- Joins a wheel to its axle on a skid-steered machine.
- Datum: the face that the wheel's disc lies on, z = 0, outward positive.
- The wheel has a 12 mm disc, a 152.4 mm centre bore, and eight holes for M16 studs on a 203.2 mm circle.
- The axle is 42CrMo4, 100 mm across, and ends at z -4. The bearing housing ends at z -35 and must not be touched.
- Load: 15 kN on the wheel, double over a kerb. Drive torque: up to 6.2 kN·m. Turning on the spot scrubs the tyre sideways with 10 kN, at 415 mm radius.
- Studs must be replaceable.
- Mud, water and heat.
- 80 a year.

It is a round part with one bore, one face and one pilot, so I turn it from a sawn disc. S355 welds to the alloy axle with preheating, and that saves a spline or a taper at the wheel end.

The flange is 250 mm across and 20 mm thick, and leaves 15 mm to the housing. The studs screw into M16 threads through the full 20 mm, so one can be changed. A 152 mm pilot stands 18 mm out and centres the wheel.

Inside the pilot the face is sunk 4 mm, level with the axle's end, so the weld there stays below the wheel's face. That leaves a 16 mm web round the 100.2 mm bore. At 6.2 kN·m the web shears with 25 MPa at the bore. Scrubbing loads it harder: 10 kN at 415 mm is 4.15 kN·m, which bends the web with up to 190 MPa at the bore, if the flange is held at the stud circle. That is below the yield, which is 265 MPa for S355 bar over 250 mm across, but it reverses with each turn of the wheel, so look for cracks at the weld whenever a wheel is off.

The weld needs a groove to fill: a square bore would meet the axle's end flush, and a bead 3 mm deep on that seam would take 132 MPa from the torque and 176 MPa from the scrub. So the bore's outer edge has an 8 mm chamfer at 45 degrees, which is filled with weld. An 8 mm fillet weld also goes round the axle behind the flange, before the housing is fitted, and stays 7 mm clear of it. With 13.6 mm of throat in all, the two stresses fall to 29 and 39 MPa.

CAD program (CadQuery, mm):

```python
"""Hub. The wheel's face, the brief's z = 0, is drawn at z = 281 (HUB_FACE); outward is +z."""

import math
import cadquery as cq

STUDS = 8
STUD_CIRCLE = 203.2
WHEEL_PILOT = 152
HUB_FACE, HUB_T, HUB_FLANGE_D = 281, 20, 250
SEAL_SIZE = (100, 130, 12)
WELD_GROOVE = 8  # chamfer of the bore's outer edge, filled when the axle is welded in


def polar(centre, reach, angle):
    return centre[0] + reach * math.cos(math.radians(angle)), centre[1] + reach * math.sin(math.radians(angle))


def ring_of(count, radius, centre=(0, 0)):
    """Evenly spaced points, none of them on the x axis."""
    return [polar(centre, radius, (k + 0.5) * 360 / count) for k in range(count)]


def turn_section(section):
    """Revolves a half section (radius, z) about z."""
    return cq.Workplane("XZ").polyline(section).close().revolve(360, (0, 0, 0), (0, 1, 0))


HUB_SECTION = [(SEAL_SIZE[0] / 2 + 0.1, HUB_FACE - HUB_T), (HUB_FLANGE_D / 2, HUB_FACE - HUB_T), (HUB_FLANGE_D / 2, HUB_FACE),
               (WHEEL_PILOT / 2, HUB_FACE), (WHEEL_PILOT / 2, HUB_FACE + 17),
               (WHEEL_PILOT / 2 - 1, HUB_FACE + 18), (66, HUB_FACE + 18), (66, HUB_FACE - 4),
               (SEAL_SIZE[0] / 2 + 0.1 + WELD_GROOVE, HUB_FACE - 4), (SEAL_SIZE[0] / 2 + 0.1, HUB_FACE - 4 - WELD_GROOVE)]

stud_holes = (
    cq.Workplane("XY", origin=(0, 0, HUB_FACE))
    .pushPoints(ring_of(STUDS, STUD_CIRCLE / 2))
    .circle(8)
    .extrude(-HUB_T)
)

hub = turn_section(HUB_SECTION).cut(stud_holes)

result = hub
```
